- Job: bearing and friction face in the folding joint of a drone's arm. One goes in from each side of the joint's tongue.
- The aluminium tongue is 13.8 mm thick, with an 8.00 mm bore and a rounded end of 7.5 mm radius about that bore.
- A hardened pin of 5.96 mm runs through both.
- The fork round the tongue is 16 mm wide inside. The pin's steel head, 8.85 mm square, slides in one cheek of the fork and presses on one bush; the other bush is pressed against the opposite cheek, of anodised aluminium.
- A spring squeezes the stack along the pin with about 3.7 kN. The joint must then turn by hand with about 7 N m of drag, without galling.
- Rotor thrust loads the pin crosswise with 1.8 kN, shared by the two.
- Rain, dust and spray chemicals; no regular greasing.
- Yearly need: 1,800.

Hard steel and aluminium would gall under 3.7 kN, so a bearing metal goes between them. Phosphor bronze stands the weather and slides on steel without regular grease. Only one flange runs on steel, the pin's head; the other runs on the fork's anodised aluminium, and there the coat must last, as bare aluminium can gall on bronze too.

The flange does the braking. It is 14 mm across, which stays inside the tongue's 15 mm end, and 1 mm thick, so two flanges and the tongue make 15.8 mm in a 16 mm fork.

The body is 8.03 mm in an 8.00 mm bore, a press fit that keeps the bush from turning in the tongue. At 6.7 mm long, two bushes leave 0.4 mm between their ends, so both flanges seat. The crosswise load gives 1,800 / (2 x 6.7 x 6) = 22 MPa.

It is turned, reamed and parted off in one set-up, which keeps bore and flange square. The leading edge has a 0.3 mm chamfer for pressing in.

The part in build123d (millimetres):

```python
"""Hinge bush."""

from build123d import *

PIN_D = 6
TONGUE_W = 13.8
BUSH_D = 8
BUSH_FLANGE = (14, 1)


def half_section(points):
    """Half of a round piece's section, from (radius, z) corners."""
    with BuildSketch(Plane.XZ) as section:
        with BuildLine():
            Polyline(*points, close=True)
        make_face()
    return section.sketch


BUSH_L, BUSH_R = TONGUE_W / 2 - 0.2, (BUSH_D + 0.03) / 2
BUSH_OUTSIDE = [(BUSH_R - 0.3, BUSH_L), (BUSH_R, BUSH_L - 0.3), (BUSH_R, 0), (BUSH_FLANGE[0] / 2, 0), (BUSH_FLANGE[0] / 2, -BUSH_FLANGE[1])]

with BuildPart() as bush:  # one is pressed in from each side, and their flanges are the friction faces
    revolve(half_section(BUSH_OUTSIDE + [(PIN_D / 2, -BUSH_FLANGE[1]), (PIN_D / 2, BUSH_L)]), Axis.Z)

result = bush.part
```
